Design the plate that carries a rover's chargers and one motor driver. Datum: the plate's middle and top face, x across, y toward the rover's middle. Positions in mm:

- Two level ledges underneath, from x ±130 outward, M4 screws at x ±137, y -55 and 45. They hang on separate walls and may sit 0.5 out.
- Driver, M3: x -124 and -54, y -18 and 62.
- Mains charger, M4: x -50 and 122, y -36.
- Solar controller, M4: x 50 and 124, y 42.
- DC charger, M4: x ±37, y 42.
- Relay, M4: x 21 and 59, y 7.
- Battery guard, M4: x -123 and -67, y -46.

The units weigh 0.86 kg together and see 3 g jolts. Everything is screwed from above, with no hand underneath. The loaded plate lifts out through an opening from x -153 to 153 and y -76 to 77. Two a year.

The plate spans 274 mm between its screws and carries 0.86 × 3 × 9.81 = 25 N in a jolt. Flat 2 mm aluminium would sag about 1 mm. Turning up both long edges to 12 mm overall makes it some 17 times stiffer, so the sag all but vanishes. The edges point up, which leaves the underside flat on the ledges.

At 286 × 148 mm it passes the 306 × 153 mm opening. 5052 sheet bends without cracking, so it is laser-cut and folded.

No hand reaches below, so the threads are clinch nuts pressed in from underneath: M3 in 4.2 mm holes for the driver, M4 in 5.4 mm holes for the units. Their holes are reamed after bending. The nuts stand up to 2 mm below the sheet, but reach no further out than x 128, 2 mm short of the ledges. The four ledge holes are 5.5 mm round M4 screws. That gives 0.75 mm of play each way, enough for ledges that sit 0.5 mm out.

The model, in build123d:

```python
"""Supply plate."""

from functools import cache
from build123d import *

LEFT = (1, 0, 0)
BEHIND = (0, 1, 0)
CUT, BOTH = Mode.SUBTRACT, (1, -1)
CLEAR = {2.2: 2.6, 2.9: 3.3, 3: 3.4, 3.5: 4, 4: 4.5, 5: 5.5, 6: 6.6, 8: 9}  # clearance hole by screw size
CLINCH_HOLE = {3: 4.2, 4: 5.4, 5: 6.4, 6: 8.7}
SKIN = 2
LEDGE_Y = 202
BEND_R = 2
PLATE = (286, 148, 12)
PLATE_Y = 197
PLATE_SCREW_X, PLATE_PITCH = 137, 100
DRIVER_HOLES = (80, 70)
DRIVERS_AT = {"Drive plate": ((89, -22), 90), "Supply plate": ((-89, 22), -90)}  # place and turn; each driver stands over its own axle
EAR_OUT = 6
PLATE_UNITS = {  # size, place and turn on each plate, whose y points to the middle of the robot
    "Drive plate": {"Servo regulator": ((50, 36, 22), (26, -28), 90), "Logic regulator": ((34, 32, 18), (36, 48), 0),
                    "Camera regulator": ((34, 32, 18), (98, 48), 0)},
    "Supply plate": {"Mains charger": ((160, 64, 33), (36, -36), 0), "Solar controller": ((62, 48, 24), (87, 42), 0), "DC charger": ((62, 48, 24), (0, 42), 0),
                     "Heater relay": ((26, 18, 26), (40, 7), 0), "Battery guard": ((44, 40, 24), (-95, -46), 0)}}


def holes(d, points, z, depth):
    """Holes down from the level z."""
    with Locations([(x, y, z - depth / 2) for x, y in points]):
        Cylinder(d / 2, depth, mode=CUT)


def corners(width, length, centre=(0, 0)):
    return [(centre[0] + a * width / 2, centre[1] + b * length / 2) for a in BOTH for b in BOTH]


def ears_of(size, centre=(0, 0)):
    return [(centre[0] + s * (size[0] / 2 + EAR_OUT), centre[1]) for s in BOTH]


PLATE_SCREWS = corners(2 * PLATE_SCREW_X, PLATE_PITCH, (0, PLATE_Y - LEDGE_Y))


def channel(width, height, t, radius, plane, length):
    """A U of bent sheet that stands on its web."""
    with BuildSketch(plane) as section:
        RectangleRounded(width, 2 * height + 20, radius + t, align=(Align.CENTER, Align.MIN))
        with Locations((0, t)):
            RectangleRounded(width - 2 * t, 2 * height + 20, radius, align=(Align.CENTER, Align.MIN), mode=CUT)
        Rectangle(width, 2 * height, mode=Mode.INTERSECT)
    extrude(section.sketch, length / 2, both=True)


def turned_about(points, centre, turn):
    return [tuple(Vector(centre) + Vector(p).rotate(Axis.Z, turn))[:2] for p in points]


DRIVER_SCREWS = {plate: turned_about(corners(*DRIVER_HOLES), *place) for plate, place in DRIVERS_AT.items()}
UNIT_SCREWS = {plate: [p for size, *place in units.values() for p in turned_about(ears_of(size), *place)] for plate, units in PLATE_UNITS.items()}
PLATE_HOLE = CLEAR[5]  # wide round M4 screws, since the ledges hang on two walls


def mounting_plate(name):
    """Its top is z = 0. Every unit is wired and screwed from above, and the plate lifts out between the rails once its deck is off."""
    width, length, height = PLATE
    channel(length, height, SKIN, BEND_R, Plane((0, 0, -SKIN), BEHIND, LEFT), width)
    for d, points in ((PLATE_HOLE, PLATE_SCREWS), (CLINCH_HOLE[3], DRIVER_SCREWS[name]), (CLINCH_HOLE[4], UNIT_SCREWS[name])):
        holes(d, points, 0, SKIN)


@cache
def make_supply_plate():
    with BuildPart() as plate:
        mounting_plate("Supply plate")
    return plate.part


result = make_supply_plate()
```
